Behind an opening in the robot's front wall, on the right as you face it, sits a depth sensor. Your panel closes the opening flush and holds the sensor.

Origin: middle of the panel's outer face, level with the underside of the ledge in front. x runs outward along the wall, y into the body, z up.

- Opening: 108 wide, top at z = 51. A lid lies at z = 55.
- Ledge: 3 thick, its edge at y = −2, with M3 screw holes at x = ±61, y = −12.
- Sensor: 90 × 28 × 20, front at y = 2, eye line at z = 29. It hangs from two M3 threads at x = ±22, y = 15, whose faces are at z = 48.
- Its eyes need, at x = −30, −13, 0, 13 and 30: 13 round, 6 × 15, 8 × 13, 7 × 11 and 13 round (width × height).

The sensor weighs 70 g. The panel is visible, and gets dust and damp wiping. Yearly need: 200.

Three planes have to be joined: a foot under the ledge, a face in the opening and a shelf over the sensor. One Z-shaped sheet gives all three with two folds. I use 2 mm 5052-H32, which folds at a 2 mm inside radius. That radius just fits in the gap behind the ledge's edge.

The face is 106 mm wide and 50 mm high, so 1 mm shows at each side and at the top. The shelf runs 24 mm back with two 3.4 mm holes, and its underside meets the sensor's threads at 48 mm.

The ledge screws lie outside the opening's width. The foot therefore grows ears to 136 mm, with 4.2 mm holes for M3 press nuts, and the screws go in from above. The five eye openings are cut in the flat sheet, clear of both folds.

The part in FreeCAD (millimetres):

```python
"""Right sensor panel."""

import math

import FreeCAD as App
import Part
from FreeCAD import Vector

SIDES = (-1, 1)
CLEAR = {3: 3.4, 4: 4.5, 5: 5.5, 6: 6.6, 8: 9}
CLINCH = {3: (4.2, 6.3, 1.5), 4: (5.4, 7.9, 2)}  # self-clinching nuts: shank, body, height
SHEET, BEND_R = 2, 2  # aluminium covers and brackets
LEDGE_Z = 171
PANEL_W, PANEL_TOP, PANEL_FOOT, PANEL_SHELF = 106, 221, 22, 24
PANEL_SCREWS = [(s * 61, -12) for s in SIDES]
SENSOR_Z = 200
SENSOR_EYES = [(-30, 13, 13), (-13, 6, 15), (0, 8, 13), (13, 7, 11), (30, 13, 13)]  # from the nose outward: place, width, height
SENSOR_SCREWS = [(s * 22, 15) for s in SIDES]


def rod(d, z0, z1, at=((0, 0),)):
    return [Part.makeCylinder(d / 2, z1 - z0, Vector(x, y, z0)) for x, y in at]


def outline(corners):
    """A flat face through the corners, each given as a point and its fillet radius."""
    ends, arcs = [], []
    for i, (p, r) in enumerate(corners):
        if r == 0:
            ends.append((p, p))
            arcs.append(None)
            continue
        u = (corners[i - 1][0] - p).normalize()
        v = (corners[(i + 1) % len(corners)][0] - p).normalize()
        half = u.getAngle(v) / 2
        start = p + u * (r / math.tan(half))
        end = p + v * (r / math.tan(half))
        middle = p + (u + v).normalize() * (r / math.sin(half) - r)
        ends.append((start, end))
        arcs.append(Part.Arc(start, middle, end).toShape())
    edges = []
    for i, arc in enumerate(arcs):
        if arc:
            edges.append(arc)
        edges.append(Part.LineSegment(ends[i][1], ends[(i + 1) % len(ends)][0]).toShape())
    return Part.Face(Part.Wire(edges))


def rounded(w, l, r, z=0, at=(0, 0)):
    x, y = at
    signs = [(-1, -1), (1, -1), (1, 1), (-1, 1)]
    return outline([(Vector(x + i * w / 2, y + j * l / 2, z), r) for i, j in signs])


def folded(points, t, r):
    """The section of a bent sheet: one face runs through the points, the metal lies to its left, r is the inside radius."""
    near = [Vector(0, y, z) for y, z in points]
    left = [Vector(1, 0, 0).cross((b - a).normalize()) for a, b in zip(near, near[1:])]
    far = [p + (a + b) * (t / (1 + a.dot(b))) for p, a, b in zip(near, left[:1] + left, left + left[-1:])]
    near_r, far_r = [0] * len(near), [0] * len(far)
    for i, (a, b) in enumerate(zip(left, left[1:]), 1):
        near_r[i], far_r[i] = (r + t, r) if a.cross(b).x > 0 else (r, r + t)
    return outline(list(zip(near, near_r)) + list(zip(far, far_r))[::-1])


def sensor_eyes(z, s=1):
    eyes = []
    for x, w, h in SENSOR_EYES:
        x, r, d = s * x, w / 2, (h - w) / 2
        if w == h:
            edges = [Part.Circle(Vector(x, 0, z), Vector(0, 1, 0), r).toShape()]
        else:
            a, b = Vector(x + r, 0, z + d), Vector(x - r, 0, z + d)
            c, e = Vector(x - r, 0, z - d), Vector(x + r, 0, z - d)
            edges = [
                Part.Arc(a, Vector(x, 0, z + d + r), b).toShape(),
                Part.LineSegment(b, c).toShape(),
                Part.Arc(c, Vector(x, 0, z - d - r), e).toShape(),
                Part.LineSegment(e, a).toShape(),
            ]
        eyes.append(Part.Face(Part.Wire(edges)))
    return eyes


s = 1

top = PANEL_TOP - LEDGE_Z
section = folded([(PANEL_SHELF, top), (0, top), (0, 0), (-PANEL_FOOT, 0)], SHEET, BEND_R)
panel = section.translated(Vector(-PANEL_W / 2, 0, 0)).extrude(Vector(PANEL_W, 0, 0))
foot = rounded(2 * PANEL_SCREWS[1][0] + 14, PANEL_FOOT - 4, 3, 0, (0, -PANEL_FOOT / 2 - 2))
panel = panel.fuse(foot.extrude(Vector(0, 0, -SHEET))).removeSplitter()

holes = rod(CLINCH[3][0], -SHEET, 0, PANEL_SCREWS)
holes += rod(CLEAR[3], top - SHEET, top, SENSOR_SCREWS)
holes += [eye.extrude(Vector(0, SHEET, 0)) for eye in sensor_eyes(SENSOR_Z - LEDGE_Z, s)]

result = panel.cut(holes).removeSplitter()
Part.show(result)
```
